Please design the middle section of a thruster: it holds the motor dry and cool. Datum: cap-end face z = 0, tail-end face z = 64, mm.

- Cap: M32 x 1, pilot 30, spigot 11.5 long, O-ring 30 x 1.5.
- Stator: 30 x 24, bonded in from z 12; windings stand out 3 mm. Its wires need room behind it.
- Lead gland: M8 x 0.75, 12 mm collar, radial at z 40.7.
- Plain bush round the shaft: 12 outside, 15 long, ending at z 52.4.
- Tail: M24 x 1, pilot 21, spigot 10.5 long, O-ring 22 x 1.5. It carries a 17 mm bearing that needs a stop at z 52.9.
- Two struts, opposite, one in line with the gland: 15.9 x 5.5, centred on z 55, ending 16 from the axis; M3 screws at z 50. In one thruster of three, a duct's two vanes take the struts' place: they sit on the body's round outside, 36 mm across, on the same screws.

Seawater at 5 bar, no contact with an anode. Heat 25 W, thrust 37 N at peak. We build 240 a year.

Cap, stator and tail must share one axis, so this is a turned part, bored from both ends, with strut pockets and gland port milled after. Aluminium carries the heat out: through 3 mm of wall round the stator, 25 W costs about 0.2 K.

The outside is 36 mm. Behind the stator a 27 mm bore leaves a ring of room for the wires, and the gland port opens into it. Next comes a bulkhead 6.4 mm thick. It holds the bush in a 12 mm hole and stops the bearing. It also gives the strut screws metal to bite in: their blind holes end 2.5 mm short of the dry bore. Pockets 2 mm deep key the struts, so the screws don't carry thrust alone. A duct's vanes have no key: there the two screws carry it, across the empty pocket. Shear is 37 / (2 x 5) = 3.7 MPa; half the thrust on a 2 mm arm also bends each screw's core, of 1.3 mm3 section modulus, at 18.5 x 2 / 1.3 = 28 MPa. Both are little for stainless steel.

Between the gland's 12.5 mm seat and the strut pocket beside it, only 0.01 mm of metal would stand, and no coat holds on such a feather. So a notch as wide as the strut, 5.5 mm, joins the two at the level of the seat; the metal left on either side of it is 2.7 mm thick or more. The pocket keeps an end wall 0.8 mm high there, on which half the thrust presses with 18.5 / (0.8 x 5.5) = 4.2 MPa, little for aluminium.

The outer wall is thinnest at the cap's O-ring, 1.5 mm, where 5 bar gives 0.5 x 18 / 1.5 = 6 MPa. The strut screws' holes, which are wet, pass 1.4 mm from the bearing's stop; across a 3 mm hole that bears 5 bar easily.

With no anode to protect it, the body is anodised and sealed all over, threads included, then powder-coated outside. The strut pockets, the gland's seat, notch and port and both end faces are masked from the powder: a coat of 0.06 to 0.1 mm would use up the struts' play of 0.1 mm a side, and the gland's O-ring needs a smooth seat.

The part in build123d (millimetres):

```python
"""Pod body. Here z counts from the tip of the thruster's nose: the cap-end face, the brief's z = 0, is at 33, and the tail-end face at 97."""

from build123d import *

UP = (Align.CENTER, Align.CENTER, Align.MIN)
SIDES = (-1, 1)  # the two struts' sides; the gland is on the first
PITCH = {2: 0.4, 2.5: 0.45, 3: 0.5, 4: 0.7, 5: 0.8, 6: 1, 8: 1.25}  # coarse threads
THREAD_DEPTH = 0.54
POD_R = 18
Z_BODY = 33
Z_TAIL = 97
CAP_THREAD, TAIL_THREAD, SEAL_SEAT, THREAD_END = 32, 24, 2.2, 6.2  # each O-ring lies in the mouth, in front of the thread
STATOR_D = 30
Z_STATOR = 45
STACK = 24
STATOR_SEAT = STATOR_D + 0.06
TAIL_REGISTER = 21
ROOM_R = 13.5
WIRE_GUARD = (10, 12, 15)  # a plain bush in the bulkhead keeps the motor's wires off the shaft
Z_BEARINGS = (29, 86)
END_PLAY = 0.1
Z_BULKHEAD, Z_GLAND, Z_STRUT = (79.5, Z_BEARINGS[1] - END_PLAY), 73.7, 83
GLAND_THREAD = 8
GLAND_FACE = 16.8
GLAND_SPOT = 12.5
STRUT_CHORD = 15.875
STRUT_T = 5.5
STRUT_MIDDLE = 88
STRUT_SEAT = POD_R - 2
STRUT_PLAY = 0.1


def rounded(corners, plane=Plane.XY):
    """A closed outline through (x, y) or (x, y, corner radius)."""
    radii = [c[2] if len(c) > 2 else 0 for c in corners]
    with BuildSketch(plane) as sketch:
        with BuildLine():
            if any(radii):
                FilletPolyline(*[c[:2] for c in corners], radius=radii, close=True)
            else:
                Polyline(*corners, close=True)
        make_face()
    face = sketch.sketch.face()
    return face if face.normal_at().dot(plane.z_dir) > 0 else -face


def lathe(*runs):
    """The half section of a round piece, from runs of (radius, z)."""
    return rounded([point for run in runs for point in run], Plane.XZ)


def facing(point, z_dir, x_dir=None):
    """A place at that point whose z points that way."""
    return Location(Plane(origin=tuple(point), x_dir=x_dir, z_dir=tuple(z_dir)))


def tapped_depths(d, grip):
    """How deep the thread and the drill go for a screw that enters so far."""
    return grip + 2 * PITCH[d], grip + 4 * PITCH[d]


def blind_hole(d, grip):
    """What a blind tapped hole takes away, down from z = 0."""
    thread, drilled = tapped_depths(d, grip)
    core = (d - PITCH[d]) / 2
    with BuildPart() as hole:
        revolve(lathe([(0, 0), (d / 2, 0), (d / 2, -thread), (core, -thread), (core, -drilled), (0, -drilled - 0.36 * core)]), Axis.Z)
    return hole.part


def seal_seat(thread, register, z, way):
    """A mouth at z, running that way: lead-in, O-ring seat, thread, relief and the lead-in of the register."""
    r, relief = thread / 2, THREAD_END + 1.6
    steps = [(r + 0.8, 0), (r + 0.5, 0.5), (r + 0.5, SEAL_SEAT), (r, SEAL_SEAT), (r, THREAD_END), (r + 0.2, THREAD_END), (r + 0.2, relief), (r - THREAD_DEPTH, relief), (register / 2, relief + 0.4)]
    return [(radius, z + way * depth) for radius, depth in steps]


BODY_OUTSIDE = [(POD_R - 0.3, Z_BODY), (POD_R, Z_BODY + 0.3), (POD_R, Z_TAIL - 0.3), (POD_R - 0.3, Z_TAIL)]
BODY_MOTOR_BORE = [*seal_seat(CAP_THREAD, STATOR_SEAT, Z_BODY, 1), (STATOR_SEAT / 2, Z_STATOR + STACK), (ROOM_R, Z_STATOR + STACK), (ROOM_R, Z_BULKHEAD[0])]
BODY_TAIL_BORE = [*seal_seat(TAIL_THREAD, TAIL_REGISTER, Z_TAIL, -1), (TAIL_REGISTER / 2, Z_BULKHEAD[1])]
BULKHEAD_HOLE, STRUT_GRIP = WIRE_GUARD[1], 5  # the strut holes end 2.5 mm short of the dry bore
BULKHEAD_BORE = [(BULKHEAD_HOLE / 2 + 0.3, Z_BULKHEAD[1]), (BULKHEAD_HOLE / 2, Z_BULKHEAD[1] - 0.3), (BULKHEAD_HOLE / 2, Z_BULKHEAD[0])]
STRUT_HOLES = [facing((way * STRUT_SEAT, 0, Z_STRUT), (way, 0, 0)) for way in SIDES]
GLAND_PLACE = facing((-GLAND_FACE, 0, Z_GLAND), (-1, 0, 0), (0, 1, 0))


def strut_key(way):
    """The floor of a strut's pocket in the pod."""
    with BuildSketch(Plane((way * STRUT_SEAT, 0, STRUT_MIDDLE), x_dir=(0, 0, 1), z_dir=(way, 0, 0))) as key:
        SlotOverall(STRUT_CHORD + 2 * STRUT_PLAY, STRUT_T + 2 * STRUT_PLAY)
    return key.sketch


with BuildPart() as body:
    revolve(lathe(BODY_OUTSIDE, BODY_TAIL_BORE, BULKHEAD_BORE, BODY_MOTOR_BORE[::-1]), Axis.Z)
    for way in SIDES:
        extrude(strut_key(way), POD_R, mode=Mode.SUBTRACT)
    with Locations(*STRUT_HOLES):
        add(blind_hole(3, STRUT_GRIP), mode=Mode.SUBTRACT)
    with Locations(GLAND_PLACE):
        Cylinder(GLAND_SPOT / 2, 2, align=UP, mode=Mode.SUBTRACT)
        Box(STRUT_T, STRUT_MIDDLE - Z_GLAND, 2, align=(Align.CENTER, Align.MAX, Align.MIN), mode=Mode.SUBTRACT)  # a notch into the strut's pocket, or a feather would stand between
        Hole(GLAND_THREAD / 2, 6)

result = body.part
```
